In a static eliminator bar, this nozzle takes clean dry air at up to 0.7 MPa from a passage in the ABS housing and blows at most 40 L/min between two needles at plus and minus 7 kV, which surround its tip with ozone. Along its axis from the bar's crown, the 5 mm passage is centred at 7.5 mm, and its wall ends at 16 mm, with a counterbore 6.5 mm wide and 2.2 mm deep, then an M6 x 0.75 thread through to the passage. The nozzle enters through a slot 8.4 mm wide at 38 to 41 mm; a socket with a 5.2 mm hole at 41 to 42.5 mm then drops over it, followed by a needle cartridge with a 5.2 mm bore from 46 to 53.8 mm, which turns 30° on the nozzle and holds its needles 8 mm either side; yearly need, 18,000.

This part meters the air, seals it and is the cartridge's pivot. PVDF resists the ozone and insulates, whereas a metal tip would put a conductor between the poles. It is turned from 8 mm ground rod, which passes the 8.4 mm slot.

Through the 0.7 mm orifice, choked air passes 0.385 mm² x 198 m/s x 8 x 0.85 = 31 L/min, at 8 bar absolute and 0.85 discharge factor. At 0.8 mm it would be 41, over the limit. A 3 mm bore runs 35 mm deep, so the fine drill cuts only the last 6 mm.

Behind the thread, a 5 mm groove holds an O-ring of 1 mm cord. The counterbore leaves it 0.75 mm, a squeeze of 25% whatever the tightening. Air pushes with 0.7 MPa x 33 mm² = 23 N, or 1.8 MPa in the groove's 12.6 mm² neck.

The last 11 mm are 5 mm across, 0.1 mm a side inside the cartridge.

The model, in build123d:

```python
"""Nozzle. Screwed finger-tight into the passage wall and sealed radially; the choked orifice passes about 30 l/min at 0.7 MPa.

z runs from the threaded end, which lies 9.5 mm from the bar's crown, to the tip.
"""

from build123d import *

DECK_Y = 16
BORE_LEAD = 0.8
NOZZLE_Y = 9.5
NOZZLE_D = 8
NOZZLE_END = 5
NOZZLE_L = 42
TIP_L = 11
BORE_D, BORE_L, ORIFICE = 3, 35, 0.7
M6 = 6
SPIGOT_D = 6.4
SPIGOT_L = DECK_Y - NOZZLE_Y
GLAND_D, GLAND_Z, GLAND_L = 5, 4.5, 1.4  # groove behind the thread for an O-ring 5 x 1
UP = (Align.CENTER, Align.CENTER, Align.MIN)
CUT = Mode.SUBTRACT


def polygon(*points):
    with BuildSketch() as sketch:
        with BuildLine():
            Polyline(*points, close=True)
        make_face()
    return sketch.sketch


def turned(*points):
    """A body of revolution about z from (radius, z) corners."""
    with BuildPart() as body:
        with BuildSketch(Plane.XZ):
            add(polygon(*points))
        revolve(axis=Axis.Z)
    return body.part


with BuildPart() as nozzle:
    for d, z0, z1 in ((M6, 0, GLAND_Z), (GLAND_D, GLAND_Z, SPIGOT_L), (SPIGOT_D, GLAND_Z + GLAND_L, SPIGOT_L),
                      (NOZZLE_D, SPIGOT_L, NOZZLE_L - TIP_L), (NOZZLE_END, SPIGOT_L, NOZZLE_L)):
        with Locations((0, 0, z0)):
            Cylinder(d / 2, z1 - z0, align=UP)
    chamfer(nozzle.edges().sort_by(Axis.Z)[0], 0.5)
    chamfer(nozzle.edges().sort_by(Axis.Z)[-1], BORE_LEAD)
    add(turned((0, 0), (BORE_D / 2, 0), (BORE_D / 2, BORE_L), (0, BORE_L + 0.3 * BORE_D)), mode=CUT)
    Hole(ORIFICE / 2)

result = nozzle.part
```
